A small support carries a robot's mapping laser in front of its mast.
- Datum: the mast's flat front face, 25 wide, and the height of the laser's underside.
- The mast has two M4 threads on its centre line, 18.5 and 30.5 below that height.
- The laser is 64 in diameter and weighs 330 g. Its axis stands 38 ahead of the mast.
- It has two M4 threads in its underside, 44 apart across the robot, and a 14 mm plug that points down from its middle.
- A hood lies 13.5 above the laser's underside and must lift off past the laser.
- Allow shocks of 10 g from floor joints. The laser must stay level.
- 300 a year.

An angle of 3 mm sheet is enough, cut by laser and bent once. A 10 g shock is 32 N, and 38 from the mast it makes 1.2 N m. Across the full 64 width that is 13 MPa, so S235 sheet stays far from any set that would tilt the laser.

The width equals the laser's diameter, so nothing sticks out at its sides. The shelf reaches 63 forward, past the fixing holes, and lets the laser's front edge overhang by 7.

The leg points down rather than up. An upward leg would stand behind the laser's body in the 6 left before the mast, and its screws couldn't be reached. It is 38.5 long and takes both mast screws on the centre line. An 18 hole in the middle lets the 14 plug through, and the laser is screwed on from below through 4.5 holes.

The model, in CadQuery:

```python
"""Laser shelf, in the robot's coordinates: the mast's front face is y = 642, the laser's underside is z = 178.5, and +y points forward."""

import cadquery as cq

SIDES = (-1, 1)
CLEARANCE = {3: 3.4, 4: 4.5, 5: 5.5, 6: 6.6, 8: 9}
MAST_TOP = 272.5
CAP_H = 16
POST_Y = 632
POST_T = 10
LASER_Y, LASER_D, LASER_H, LASER_HOLES = 680, 64, 76, 44
POST_TOP = MAST_TOP - CAP_H
SHELF_TOP, SHELF_T = POST_TOP - LASER_H - 2, 3
POST_SHELF = (148, 160)

back = POST_Y + POST_T
front = LASER_Y + 25
bottom = POST_SHELF[0] - 8

shelf = (
    cq.Workplane("YZ")
    .polyline([
        (front, SHELF_TOP),
        (back, SHELF_TOP),
        (back, bottom),
        (back + SHELF_T, bottom),
        (back + SHELF_T, SHELF_TOP - SHELF_T),
        (front, SHELF_TOP - SHELF_T),
    ])
    .close()
    .extrude(LASER_D / 2, both=True)
    .edges(cq.selectors.NearestToPointSelector((0, back, SHELF_TOP)))
    .fillet(2 * SHELF_T)
    .edges(cq.selectors.NearestToPointSelector((0, back + SHELF_T, SHELF_TOP - SHELF_T)))
    .fillet(SHELF_T)
)

shelf = (
    shelf.copyWorkplane(cq.Workplane("XZ", origin=(0, back + SHELF_T, 0)))
    .pushPoints([(0, z) for z in POST_SHELF])
    .circle(CLEARANCE[4] / 2)
    .cutBlind(SHELF_T)
)

shelf = (
    shelf.copyWorkplane(cq.Workplane("XY", origin=(0, LASER_Y, SHELF_TOP)))
    .pushPoints([(x * LASER_HOLES / 2, 0) for x in SIDES])
    .hole(CLEARANCE[4], SHELF_T)
    .copyWorkplane(cq.Workplane("XY", origin=(0, LASER_Y, SHELF_TOP)))
    .pushPoints([(0, 0)])
    .hole(18, SHELF_T)
)

result = shelf
```
